- Closes the left rear corner of a machine cabinet. It carries no load beyond knocks, and sees coolant mist and chips.
- Datum: the corner's outer rear edge, at the skin's lower end. Measure across toward the cabinet's middle, forward, and up.
- Three welded brackets, 192 wide and centred 100 across, stand behind the rear skin at heights 26, 392 and 758. Each has M5 threads in its rear face at 24 and 176 across, and one in each flank, 30 forward. Up to 2 mm of shim goes between each flank and the skin.
- A cap, 200 across by 190 forward, is welded on at height 784.
- The side panel begins 192 forward, flush with the corner's outer side.
- The rear panel's outer face is 68 forward, on the inner side. A control box slides out past it, so nothing but screw heads may stand beyond 200 across.
- 40 a year.

The corner needs a skin on three sides that slides over its brackets from behind. One sheet of 2 mm DC01 does it, laser cut, bent twice and coated black.

The face is 200 wide, so 196 inside, which leaves 2 mm at each end of the 192 brackets for shims. The outer side runs 190 forward and stops 2 short of the side panel. The inner side is only 66 deep: it covers the flank screws at 30 and ends 2 short of the rear panel. With one side that short, the brake can still form the second bend.

Twelve holes of 6.6 take the M5 screws, six in the face and three in each side. The extra room absorbs welding errors in the brackets, and a 9.5 mm button head still covers the hole. The bends have an inside radius of 4 and are notched 10 high at the foot.

CAD program (FreeCAD, mm):

```python
"""Left rear column. The origin is the middle of the rear skin's inner face: x runs to the outer side, y up, z to the rear."""

import math
import FreeCAD as App
import Part
from FreeCAD import Vector

FRAME_HOLE = 6.6  # for M5 into the welded frame

SKIN_BOTTOM = 160
SKIN_TOP = 952
SKIN_T = 2
SKIN_BEND = 4
COLUMN_WIDTH = 200
COLUMN_DEPTH = 190
COLUMN_CAP_T = 8
INNER_RETURN = 66
COLUMN_RELIEF = 10
COLUMN_HEIGHT = SKIN_TOP - COLUMN_CAP_T - SKIN_BOTTOM
COLUMN_SCREW_PITCH = 366
COLUMN_BRACKETS = [k * COLUMN_SCREW_PITCH for k in (-1, 0, 1)]
COLUMN_SCREW_X = 76
FLANK_SCREW_DEPTH = 30
FACE_SEATS = [s * COLUMN_SCREW_X for s in (-1, 1)]


def prism(points, direction):
    """The polygon through the points, drawn along the direction."""
    return Part.Face(Part.makePolygon(points + points[:1])).extrude(direction)


def folded_sheet():
    """Bent sheet. The face lies from z = 0 to t; flanges turn down from its edges."""
    outer = SKIN_BEND + SKIN_T
    x1 = COLUMN_WIDTH / 2 - outer
    x0 = -x1
    y0 = -COLUMN_HEIGHT / 2

    def line(xa, za, xb, zb):
        return Part.LineSegment(Vector(xa, y0, za), Vector(xb, y0, zb)).toShape()

    def bend(x, out, radius):
        d = radius * math.sqrt(0.5)
        return Part.Arc(
            Vector(x + out * radius, y0, -SKIN_BEND),
            Vector(x + out * d, y0, -SKIN_BEND + d),
            Vector(x, y0, -SKIN_BEND + radius),
        ).toShape()

    left_end = SKIN_T - INNER_RETURN
    right_end = SKIN_T - COLUMN_DEPTH
    section = Part.Wire([
        line(x0 - outer, left_end, x0 - outer, -SKIN_BEND),
        bend(x0, -1, outer),
        line(x0, SKIN_T, x1, SKIN_T),
        bend(x1, 1, outer),
        line(x1 + outer, -SKIN_BEND, x1 + outer, right_end),
        line(x1 + outer, right_end, x1 + SKIN_BEND, right_end),
        line(x1 + SKIN_BEND, right_end, x1 + SKIN_BEND, -SKIN_BEND),
        bend(x1, 1, SKIN_BEND),
        line(x1, 0, x0, 0),
        bend(x0, -1, SKIN_BEND),
        line(x0 - SKIN_BEND, -SKIN_BEND, x0 - SKIN_BEND, left_end),
        line(x0 - SKIN_BEND, left_end, x0 - outer, left_end),
    ])
    return Part.Face(section).extrude(Vector(0, COLUMN_HEIGHT, 0))


def reliefs():
    """A notch with sides at 45 degrees across both bends, at the low end of y, which is the foot here."""
    outer = SKIN_BEND + SKIN_T
    end = -COLUMN_HEIGHT / 2
    size = COLUMN_RELIEF
    bodies = []
    for out in (-1, 1):
        x = out * (COLUMN_WIDTH / 2 - outer)
        bodies.append(prism([
            Vector(x - out * size, end, -SKIN_BEND),
            Vector(x + out * outer, end, -SKIN_BEND),
            Vector(x + out * outer, end + size, -SKIN_BEND),
            Vector(x, end + size, -SKIN_BEND),
        ], Vector(0, 0, outer)))
        bodies.append(prism([
            Vector(x, end, -SKIN_BEND),
            Vector(x, end + size, -SKIN_BEND),
            Vector(x, end, -SKIN_BEND - size),
        ], Vector(out * outer, 0, 0)))
    return bodies


def left_rear_column_sheet():
    """The face with its two sides."""
    sheet = folded_sheet()
    for y in COLUMN_BRACKETS:
        for x in FACE_SEATS:
            sheet = sheet.cut(Part.makeCylinder(FRAME_HOLE / 2, SKIN_T + 2, Vector(x, y, -1)))
        # through both the left and the right flange
        sheet = sheet.cut(Part.makeCylinder(
            FRAME_HOLE / 2, COLUMN_WIDTH + 2,
            Vector(-COLUMN_WIDTH / 2 - 1, y, SKIN_T - FLANK_SCREW_DEPTH), Vector(1, 0, 0)))
    for body in reliefs():
        sheet = sheet.cut(body)
    return sheet.removeSplitter()


result = left_rear_column_sheet()
Part.show(result)
```
